In each shoulder of a wafer robot, a hollow steel spindle turns in two bearings of 70 x 86 x 8 mm, and this part clamps their inner rings with about 2 kN, set by 30 N m of torque from above, with medium thread locker to keep it from working loose. Measured up from the top bearing's face, the spindle has an M70 x 1 thread from 1.5 to 5.5 mm, a hub that turns with it begins at 6 mm, and a fixed ring with an 81.2 mm bore surrounds the space up to 4 mm; hub and ring are fitted only after this part is tightened. The inner ring's flat ends at 75.1 mm diameter, and nothing that turns may touch the bearing beyond it; the yearly need is 200, for clean, dry air.

With so little height, this becomes a flat ring nut: 80 mm across and 5.5 mm high, which leaves 0.5 mm under the hub and 0.6 mm inside the fixed ring.

The load is small. At least 3 mm of engaged thread gives roughly 330 mm² in shear, so 2 kN means about 6 MPa. Aluminium 6061 carries that easily and cuts fast.

A nose 0.5 mm high and 74.8 mm across presses on the inner ring alone; the wider rim stands clear of the bearing's shield and outer ring. Two round notches for a 4 mm pin spanner are cut into the rim from above, 2.75 mm deep, as the torque comes from there.

The nut is turned from tube. Thread and nose are cut in one chucking, so the nose runs square to the thread and loads the ring evenly. Then the notches are milled.

CAD program (CadQuery, mm):

```python
"""Shoulder lock nut. M70 x 1; it clamps the inner rings of the spindle's two bearings."""

import cadquery as cq

EDGE = 0.3                            # broken edges
SPANNER_D = 4
OUTER_BEARING = (70, 86, 8)
ARM_NUT_R = 40
ARM_NUT_H = 5.5


def spanner_notches(r):
    """Two notches for a pin spanner in the rim of a ring nut."""
    return [(r + 0.5, 0), (-r - 0.5, 0)]


bore = OUTER_BEARING[0] / 2
part = (
    cq.Workplane("XZ")
    .polyline([
        (bore, 0),
        (bore + 2.4, 0),
        (bore + 2.4, 0.5),
        (ARM_NUT_R, 0.5),
        (ARM_NUT_R, ARM_NUT_H - EDGE),
        (ARM_NUT_R - EDGE, ARM_NUT_H),
        (bore, ARM_NUT_H),
    ])
    .close()
    .revolve(360, (0, 0, 0), (0, 1, 0))
)
notches = (
    cq.Workplane("XY")
    .workplane(offset=ARM_NUT_H / 2)
    .pushPoints(spanner_notches(ARM_NUT_R))
    .circle(SPANNER_D / 2)
    .extrude(ARM_NUT_H / 2)
)

result = part.cut(notches)
```
